- Holds the nose wheel of a light aircraft under a castoring steel tube.
- Datum: the wheel's centre.
- Tyre: 384 across, 150 wide, with a rounded tread.
- Axle: 171 long, with an M12 thread in each end. Spacers and bearings on it must be clamped between the fork's sides, which stand 172 apart.
- Steering tube: upright, 60 outside, its axis 60 ahead of the wheel's centre. It is joined on top and ends 206 up.
- A wheel fairing is held by M5 screws from each side, 28 ahead of and behind the centre, 60 up.
- Load: 7.3 kN up at the axle in a hard landing. The wheel has no brake.
- Outdoors. 12 a year.

One strip of 6.35 mm S355, cut and bent four times, makes both sides and the crown. It is welded to the steering tube, whose 42CrMo4 needs preheating, and there is no joint between axle and tube.

The sides stand 172 mm apart inside, 11 mm clear of the tyre each way, and the crown passes 8 mm over it. Sloping shoulders follow the rounded tread and shorten the flat crown that has to bend.

Each side takes 3.65 kN, 59 mm outside the tube's wall: 216 N m on a strip 145 mm wide, or 222 MPa. The 60 mm trail adds about 112 MPa of twist. Together that is about 295 MPa, under the 355 MPa yield if the whole width works, which a drop test must show.

The strip reaches 100 mm forward at the crown to seat the whole tube. Lower down its front edge is cut back to 40 mm, where only the axle needs it. Clear holes take the axle's screws, which pull the sides onto the spacers.

The part in OpenSCAD (millimetres):

```openscad
// Nose fork.

$fn = 96;

eps = 1;

MEDIUM = 6.35;
CLEAR_12 = 13.5;

FORK_HALF = 86;
FORK_TOP = 200;
FORK_RADIUS = 8;
FORK_FOOT = -20;
FORK_SIDE = [[FORK_HALF + MEDIUM, FORK_FOOT], [FORK_HALF + MEDIUM, 158], [44, FORK_TOP + MEDIUM]];
FORK = concat([for (p = FORK_SIDE) [-p[0], p[1]]], [for (k = [2:-1:0]) FORK_SIDE[k]]);
FORK_Y = [-45, 100];
FORK_RAKE = [40, 100];
FORK_SPAT_BOLTS = [[28, 60], [-28, 60]];

// Drills right through along X, at [y, z] spots.
module holes(spots, d) {
    for (s = spots)
        translate([0, s[0], s[1]])
            rotate([0, 90, 0])
                cylinder(d = d, h = 800, center = true);
}

// The centres of the bends, joined up; the legs run on below the foot.
module bend_core(corners, reach) {
    low = FORK_FOOT - 2 * reach;
    offset(delta = -reach)
        polygon(concat([[corners[0][0], low]], corners, [[corners[len(corners) - 1][0], low]]));
}

// The section of a bent plate whose outer face runs through the corners.
module bent_strip(corners, thick, radius) {
    difference() {
        offset(r = radius + thick) bend_core(corners, radius + thick);
        offset(r = radius) bend_core(corners, radius + thick);
        // square feet
        translate([-200, FORK_FOOT - 100]) square([400, 100]);
    }
}

// The raked corner behind the legs, as [y, z].
module rake() {
    slope = (FORK_RAKE[1] - FORK_FOOT) / (FORK_Y[1] - FORK_RAKE[0]);
    translate([-100, 0, 0])
        rotate([90, 0, 90])
            linear_extrude(200)
                polygon([
                    [FORK_RAKE[0] - eps / slope, FORK_FOOT - eps],
                    [FORK_Y[1] + eps, FORK_FOOT - eps],
                    [FORK_Y[1] + eps, FORK_RAKE[1] + eps * slope]
                ]);
}

difference() {
    translate([0, FORK_Y[1], 0])
        rotate([90, 0, 0])
            linear_extrude(FORK_Y[1] - FORK_Y[0])
                bent_strip(FORK, MEDIUM, FORK_RADIUS);
    rake();
    holes([[0, 0]], CLEAR_12);
    holes(FORK_SPAT_BOLTS, 5);
}
```
